Two hydraulic cylinders swing a runway plough, and their fixed ends are pinned to an upright steel carrier between two of these parts, one above and one below the 40 mm thick cylinder eyes. Seen from above, with the middle of the carrier's front face as datum, that face is 240 mm wide and the two 39.94 mm pins stand 65 mm ahead and 110 mm to either side. Each barrel, 96 mm in diameter, begins 62 mm from its pin and sweeps from 42° ahead of straight sideways to 27° behind; a cylinder pushes up to 126 kN, shared by the upper and lower part, and 80 parts are needed a year.

Each eye takes 63 kN, in snow and under shock, so I use 20 mm S355, laser-cut flat and welded to the carrier by its rear edge.

One plate holds both eyes. That keeps the pins at their 220 mm spacing without a jig. The root is 230 mm wide, which leaves 5 mm of the carrier's face at each end for the weld.

Around each hole 25 mm of steel remains, so the eye is pulled with 63,000/(2 x 24.8 x 20) = 64 MPa. The outer front corners are rounded to 44 mm and the rear ones to 20 mm. No point then reaches 62 mm along a barrel's axis, anywhere in its sweep. The holes are 40.4 mm, so that a pin still passes both plates after welding.

The part in CadQuery (millimetres):

```python
"""Ear plate.

x points forward from the tractor's front axle, so the carrier's front face lies at x = HEAD_FRONT = 2124.9.
y = 0 is the middle of that face, and z = 0 the middle of the plate's thickness.
"""

import math
import cadquery as cq


def cos(angle):
    return math.cos(math.radians(angle))


LUG_T = 20
LUG_REACH = 70
LUG_HOLE = 40.4
SHORT_LINK = 420
PLATE_X = 1500
PLATE_T, MOUNT_T, HEAD_T = 25, 20, 30
MOUNT_X = PLATE_X + PLATE_T
LIFT_X = MOUNT_X + MOUNT_T + LUG_REACH
LIFT_DROOP = 22
HEAD_X = LIFT_X + SHORT_LINK * cos(LIFT_DROOP)
HEAD_SPAN = (HEAD_X + LUG_REACH, HEAD_X + LUG_REACH + HEAD_T)
TILT_PLAY = 0.5
HEAD_FRONT = HEAD_SPAN[1] + TILT_PLAY + LUG_T
SWIVEL_X = 2355
SWIVEL_EAR = (SWIVEL_X - 165, 110)


def make_ear_plate():
    x, y = SWIVEL_EAR
    return (
        cq.Workplane("XY", origin=(0, 0, -LUG_T / 2))
        .polyline([
            (HEAD_FRONT, -115),
            (x - 45, -y - 45),
            (x + 45, -y - 45),
            (x + 45, y + 45),
            (x - 45, y + 45),
            (HEAD_FRONT, 115),
        ])
        .close()
        .extrude(LUG_T)
        .edges("|Z and (<Y or >Y) and (not >X)")
        .fillet(20)
        .edges("|Z and >X")
        .fillet(44)
        .pushPoints([(x, -y), (x, y)])
        .circle(LUG_HOLE / 2)
        .cutBlind(LUG_T)
    )


result = make_ear_plate()
```
